A driverless truck's steered drive wheel turns under a deck, right behind the bay in which its mast rolls. A guard has to close off the wheel and its steering gears from that bay. Distances are from the deck's front face, the truck's centreline and the ground.

- The deck's edge is 480 to 505 mm high, with M8 threads 16 deep at 492.5 mm, on the centreline and 300 mm to each side.
- The wheel sweeps a radius of 203 mm about an upright axis 230 mm behind the face. Gear teeth sweep 200 mm about the same axis, at 435 to 476 mm. A pinion reaches 290 mm to the right.
- From 230 mm outward, floor plates with their tops at 110 mm end flush with the deck's face.
- The mast comes within 25 mm of the face, and the hoses on it within 21 mm.
- A cylinder passes on the left, from 379 mm outward.
- Its weight, driving shocks and a measuring wire's light pull load it. The wire is held by the guard 170 mm to the right and 421 mm high, and pulls forward. Indoors; 60 a year.

The guard carries almost nothing, and all that turns behind it stays at least 27 mm back from the deck's face. A flat sheet therefore does the job: 3 mm S235, laser-cut and painted, with no bend.

It is 720 mm wide. That covers the pinion, which reaches 290 mm, and leaves 19 mm to the cylinder on the left. It runs from 100 mm above the ground, where it laps 10 mm over the ends of the floor plates, to the deck's upper face at 505 mm.

Three 9 mm holes hang it on the deck's threads. With button heads about 4.4 mm high, at least 13 mm stay free to the mast's hoses. At 0.72 × 0.405 × 0.003 × 7,850 = 6.9 kg one person can hold it while setting the screws. The corners are rounded to 8 mm. The measuring wire needs a hole of its own, as the nearest screw sits 130 mm too far out and 71.5 mm too high. This hole is 4.5 mm wide, 170 mm to the right and 421 mm high, for a wire end with an M4 stud and a nut on each side of the sheet. The wire end has at least 18 mm of room in front of the sheet and 27 mm behind it. Its rear nut is set before the sheet is hung.

CAD program (CadQuery, mm):

```python
"""Apron. Guards the drive wheel and the steering teeth, and holds the measuring wire's end.

Drawn lying flat: X runs to the truck's left from its centreline, Y up from the ground, Z forward from the deck's face.
"""

import cadquery as cq

CLEAR = {3: 3.4, 4: 4.5, 5: 5.5, 6: 6.6, 8: 9, 10: 11, 12: 13.5, 16: 17.5, 20: 22, 24: 26}
GUARD = 3
PLATE = 25
DECK_Z = 480
DECK_TOP = DECK_Z + PLATE
APRON_HALF, APRON_FOOT, APRON_SCREWS = 360, 100, [(y, 492.5) for y in (-300, 0, 300)]
WIRE_END = (-170, 421)  # the measuring wire's M4 stud, with a nut on each side of the sheet

apron = (
    cq.Workplane("XY")
    .moveTo(0, (APRON_FOOT + DECK_TOP) / 2)
    .rect(2 * APRON_HALF, DECK_TOP - APRON_FOOT)
    .extrude(GUARD)
    .edges("|Z")
    .fillet(8)
    .faces(">Z")
    .workplane(origin=(0, 0, 0))
    .pushPoints(APRON_SCREWS)
    .hole(CLEAR[8])
    .pushPoints([WIRE_END])
    .hole(CLEAR[4])
)

result = apron
```
